Sits on each end of a motor's stator tooth and guides the wire round it. Datum: the tooth's end face, z = 0; motor axis at x = 0, tooth along x.

- Tooth 6 wide from x 21.5 to 33, yoke outside that. Two holes of 1.5 at (35.4, ±4.5).
- Insulating film, 0.2 thick, lies on both flanks and stands out 3.
- Coil of 0.72 wire, 74 turns in seven layers. Three layers reach the inner end; all seven lie only near the yoke. The wire must not bend tighter than 1.5.
- Wire ends rise at (32.2, ±4.3) to a board at z = 12.
- A ring with a bore of about 70 slides over twelve caps and must stop 1.2 above the steel.
- Housing bore 75; 4 mm pins in it reach in to radius 36.6 on the tooth's centreline.
- Rotor space inside radius 20; neighbours every 30°.
- Up to 150 °C; 288,000 a year.

Wire tension, thin walls and 150 °C in service point to glass-filled PPS. The shape is moulded in one piece with 0.6° of draft on the tall walls.

The crown continues the 6 mm tooth and is 4.5 mm high: 3 mm for the film to lap, then a 1.5 mm radius for the wire. Three layers stand about 6.5 mm high at the inner end, so the lip there is 7 mm. Seven layers reach about 9.1 mm near the yoke, and the outer wall behind them is 12 mm, which also carries the board. Two slots in that wall, from 1 mm wide at the bottom to 1.4 at the top, guide the wire ends.

Two pegs press into the 1.5 mm holes and hold the cap until it is wound. Solid pegs of 1.56 mm would have to shrink by 0.06 mm, or 4 %, while glass-filled PPS breaks at under 2 %, so they could shave or crack. Each peg therefore has a 1.4 mm core, which clears the hole by 0.05 mm all round, and three small crush ribs that reach out to a 1.56 mm circle. Only the ribs' crests give way, by 0.03 mm each. A 1.2 mm foot stops the ring. It ends at radius 37.2, inside the bore, and is notched for the pins. A pocket hollows the crown to keep its walls even.

The part in CadQuery (millimetres):

```python
"""End cap. Pegged onto the end of a tooth, at Z = 0. The liners lap its crown, which carries the wire round"""

from math import hypot, radians, tan
import cadquery as cq

CORE_DRAFT = 3
HALF = 44.6
KEY_PIN = (4, 8)
STATOR_BORE = 40
TOOTH_W = 6
SLOT_TOP = 21.5
SLOT_FLOOR = 33
KEY_GROOVE_W, KEY_GROOVE_FLOOR = KEY_PIN[0] + 0.1, 36.3
PEG, PEG_HOLE, PEG_GRIP, PEG_L = (35.4, 4.5), 1.5, 0.06, 3
PEG_CORE, PEG_RIB = 1.4, 0.3  # the core clears the hole; only the round crests of its ribs are crushed
LINER_PROUD = 3
COIL_BEND = 1.5
COIL_LEAD = (32.2, 4.3)
CAP_H, CAP_LIP, CAP_WALL, CAP_W, CAP_D, CAP_DRAFT = 12, 7, 1.2, 15, 70, 0.6
BOARD_D = 74.4


def slope(angle):
    return tan(radians(angle))


def inset(corners, by):
    """A clockwise outline of (x, y, radius), moved inward."""
    moved = []
    for before, here, after in zip(corners[-1:] + corners, corners, corners[1:] + corners[:1]):
        a, b = ((cq.Vector(q[:2]) - cq.Vector(p[:2])).normalized() for p, q in ((before, here), (here, after)))
        step = cq.Vector(a.y + b.y, -a.x - b.x) * (by / (1 + a.dot(b)))
        moved.append((here[0] + step.x, here[1] + step.y, here[2] + (by if a.cross(b).z > 0 else -by)))
    return moved


def profile(corners, z=0):
    """A closed wire through corners (x, y, radius), at height z."""
    face = cq.Face.makeFromWires(cq.Wire.makePolygon([(x, y, z) for x, y, _ in corners], close=True))
    for x, y, r in corners:
        face = face.fillet2D(r, [min(face.Vertices(), key=lambda v: hypot(v.X - x, v.Y - y))])
    return face.outerWire()


PEG_HOLES = [(PEG[0], side * PEG[1]) for side in (1, -1)]
TOOTH_NECK = (SLOT_TOP, TOOTH_W / 2)

key_groove = (
    cq.Workplane("XY", origin=(KEY_GROOVE_FLOOR, 0, 0))
    .box(HALF - KEY_GROOVE_FLOOR, KEY_GROOVE_W, CAP_WALL, centered=(False, True, False))
    .edges("|Z and <X")
    .fillet(0.3)
)

bore = STATOR_BORE / 2
side = [(bore - 0.2, 3.9, 0.3), (bore + 0.75, 3.9, 0.3), (*TOOTH_NECK, 0.4)]
lip = [(bore + 0.15, 0, 5), *side, *[(x, -y, r) for x, y, r in reversed(side)]]

wall_outline = cq.Sketch().rect(HALF - SLOT_FLOOR, CAP_W).vertices("<X").fillet(0.4)
wall = cq.Workplane(obj=cq.Solid.makeCone(CAP_D / 2, CAP_D / 2 - CAP_H * slope(CAP_DRAFT), CAP_H)).intersect(
    cq.Workplane("XY", origin=((SLOT_FLOOR + HALF) / 2, 0, 0))
    .placeSketch(wall_outline)
    .extrude(CAP_H, taper=CAP_DRAFT)
)
for y in (COIL_LEAD[1], -COIL_LEAD[1]):  # wire guides
    wall = wall.cut(
        cq.Workplane("YZ", origin=(SLOT_FLOOR - 1, 0, 0))
        .polyline([(y - 0.5, CAP_LIP), (y + 0.5, CAP_LIP), (y + 0.7, CAP_H), (y - 0.7, CAP_H)])
        .close()
        .extrude(4)
    )

# three crush ribs on a core, with a lead-in at the tip
reach = (PEG_HOLE + PEG_GRIP) / 2
ribs = cq.Workplane("XY").polarArray(reach - PEG_RIB / 2, 0, 360, 3).circle(PEG_RIB / 2).extrude(-PEG_L)
lead_in = (
    cq.Workplane("XZ")
    .polyline([(0, 0), (reach + 0.6, 0), (reach - 0.3, -PEG_L), (0, -PEG_L)])
    .close()
    .revolve(360, (0, 0), (0, 1))
)
peg = cq.Workplane("XY").circle(PEG_CORE / 2).extrude(-PEG_L).union(ribs).intersect(lead_in)

# the foot, on which the retaining ring stops
foot = (
    cq.Workplane("XY")
    .circle(BOARD_D / 2)
    .extrude(CAP_WALL)
    .intersect(
        cq.Workplane("XY", origin=(SLOT_FLOOR + 0.3, 0, 0))
        .box(6, CAP_W + 1, CAP_WALL, centered=(False, True, False))
    )
    .cut(key_groove)
)

crown = (
    cq.Workplane("XY", origin=(SLOT_TOP - 0.6, 0, 0))
    .box(SLOT_FLOOR - SLOT_TOP + 1, TOOTH_W, LINER_PROUD + COIL_BEND, centered=(False, True, False))
    .edges("|X and >Z")
    .fillet(COIL_BEND)
)
lip_solid = cq.Solid.makeLoft([profile(lip), profile(inset(lip, CAP_LIP * slope(CAP_DRAFT)), CAP_LIP)], True)
cap = crown.union(cq.Workplane(obj=lip_solid)).union(wall).union(foot)
for x, y in PEG_HOLES:
    cap = cap.union(peg.translate((x, y, 0)))

core_outline = cq.Sketch().rect(SLOT_FLOOR - SLOT_TOP - 0.6, TOOTH_W - 2 * CAP_WALL).vertices().fillet(0.8)
cap = cap.cut(
    cq.Workplane("XY", origin=((SLOT_TOP + SLOT_FLOOR) / 2, 0, 0))
    .placeSketch(core_outline)
    .extrude(LINER_PROUD + COIL_BEND - CAP_WALL, taper=CORE_DRAFT)
)

result = cap
```
